One shaft design serves both the steering and the wheel drives of a flameproof robot, 480 pieces a year. From its outer flange face inward, tapered roller bearings of 25 mm bore lie at 9 to 21 and 52 to 64 mm, and their preload must be adjustable within the next 8 mm. Between them the housing has a 25.11 mm bore as a flame path, with at most 0.15 mm of gap. A 60 mm lip seal runs at 1 to 8 mm. The reducer starts at 72 mm, with a 20 mm bore 15 mm deep and two opposite keyways 6 mm wide. Outside, the driven part has a 24 mm pilot bore and five M6 screws on 44 mm. The worst load is 55 N m of torque, with 880 N across the axis 234 mm beyond the flange. In steering, a 5 mm stop pin sits at 25.5 mm radius on the flange's back.

Bending governs: 880 N × 249 mm to the middle of the outer bearing is 219 N m, or 143 MPa on 25 mm. I use 42CrMo4 bar at 30 HRC, which needs no later hardening, and turn journals, seal rim and thread in one chucking so that they run true. Grinding and nickel plating finish it.

The flange is 60 mm across and 8 mm thick. The seal runs on its rim, so no separate sleeve is needed. The journal of 25.01 mm leaves 0.1 mm in the flame path. An M25 × 1.5 thread behind the inner bearing takes a KM5 nut for the preload.

The stub has two key seats, open at the end. At 55 N m each 14 mm key bears with 2,750 N on 2.5 mm of height, about 79 MPa. Two blind holes in the flange's back let the stop pin sit on either side, so one shaft fits everywhere.

The model, in build123d:

```python
"""Output shaft."""

import math
from build123d import *

FLAME_L = 25  # flame path of every drive shaft
SHAFT_KEY = (6, 14, 3.5, 2.8)
LEAD_IN = 1
TIGHT = 0.02
JOURNAL_FIT = 0.012
SHAFT_D, LAND_D, STUB_D, FLANGE_D, FLANGE_T, PILOT_D, FLANGE_PCD = 25, 32, 20, 60, 8, 24, 44
TAPER_W = 12
CAGE_ROOM = 3
JOURNAL_R = (SHAFT_D + JOURNAL_FIT) / 2
OUTER_Z = FLANGE_T + 1
GEAR_Z = 72
STUB_END = 87
INNER_Z = OUTER_Z + TAPER_W + 2 * CAGE_ROOM + FLAME_L
NUT_Z, KEY_Z = INNER_Z + TAPER_W, STUB_END - SHAFT_KEY[1]
SHAFT_KEY_SEAT = (KEY_Z - SHAFT_KEY[0] / 2, STUB_END + SHAFT_KEY[0])  # two seats, open to the end
STEER_STOP_R = 25.5
STEER_PIN_HOLE = 5.05
STEER_PIN_DEPTH = 5
SPOKES = 5
UP, DOWN, REAR, FRONT, RIGHT, LEFT = (Vector(v) for v in [(0, 0, 1), (0, 0, -1), (1, 0, 0), (-1, 0, 0), (0, 1, 0), (0, -1, 0)])
ABOVE, BELOW = (Align.CENTER, Align.CENTER, Align.MIN), (Align.CENTER, Align.CENTER, Align.MAX)
SIDES = (-1, 1)


def circle_of(count, pcd, z=0, start=0, centre=(0, 0)):
    turns = [math.radians(start + 360 * k / count) for k in range(count)]
    return [Vector(centre[0] + pcd / 2 * math.cos(a), centre[1] + pcd / 2 * math.sin(a), z) for a in turns]


def facing(spots, way):
    """A place at each spot, with z along way."""
    return [Plane(spot, z_dir=way).location for spot in spots]


def outline(corners, radius=0, plane=Plane.XY):
    """A sketch through corners, which radius rounds."""
    area = sum(a[0] * b[1] - a[1] * b[0] for a, b in zip(corners, [*corners[1:], corners[0]]))
    with BuildSketch(plane) as sketch:
        Polygon(*(corners if area > 0 else corners[::-1]), align=None)
        if radius:
            fillet(sketch.vertices(), radius)
    return sketch.sketch


def turn(section, mode=Mode.ADD):
    """Revolves a half section of (radius, z) about z."""
    revolve(outline(section, plane=Plane.XZ), Axis.Z, mode=mode)


def hole(spots, way, d, depth):
    with Locations(*facing(spots, way)):
        Cylinder(d / 2, depth, align=BELOW, mode=Mode.SUBTRACT)


def drilled(spots, way, d, depth):
    """Blind holes that end in the drill's point."""
    hole(spots, way, d, depth)
    with Locations(*facing([Vector(s) - way * depth for s in spots], -way)):
        Cone(d / 2, 0, 0.3 * d, align=ABOVE, mode=Mode.SUBTRACT)


def key_seat(key, shaft_d, z0, z1, side=1):
    width, _, sunk, _ = key
    with BuildSketch(Plane.YZ.offset(side * (shaft_d / 2 - sunk))) as slot:
        with Locations((0, (z0 + z1) / 2)):
            SlotOverall(z1 - z0, width - TIGHT, rotation=90)
    extrude(slot.sketch, side * width, mode=Mode.SUBTRACT)


SHAFT_SECTION = [(0, -4), (PILOT_D / 2 - 0.52, -4), (PILOT_D / 2 - 0.02, -3.5), (PILOT_D / 2 - 0.02, 0), (FLANGE_D / 2 - 0.5, 0), (FLANGE_D / 2, 0.5), (FLANGE_D / 2, FLANGE_T - LEAD_IN), (FLANGE_D / 2 - 0.5, FLANGE_T),
                 (LAND_D / 2, FLANGE_T), (LAND_D / 2 - 1, OUTER_Z), (JOURNAL_R, OUTER_Z), (JOURNAL_R, NUT_Z - 4), (11.3, NUT_Z - 4), (11.3, NUT_Z - 1), (SHAFT_D / 2, NUT_Z - 1),
                 (SHAFT_D / 2, GEAR_Z - 2), (SHAFT_D / 2 - 1, GEAR_Z - 1), (STUB_D / 2 - 0.01, GEAR_Z - 1), (STUB_D / 2 - 0.01, STUB_END - 0.5), (STUB_D / 2 - 0.51, STUB_END), (0, STUB_END)]

with BuildPart() as shaft:
    turn(SHAFT_SECTION)
    hole(circle_of(SPOKES, FLANGE_PCD, 0, 90), DOWN, 6, FLANGE_T)
    drilled(circle_of(2, 2 * STEER_STOP_R, FLANGE_T), UP, STEER_PIN_HOLE, STEER_PIN_DEPTH)  # a steering shaft has its stop pin in one of the two
    for side in SIDES:
        key_seat(SHAFT_KEY, STUB_D, *SHAFT_KEY_SEAT, side)

result = shaft.part
```
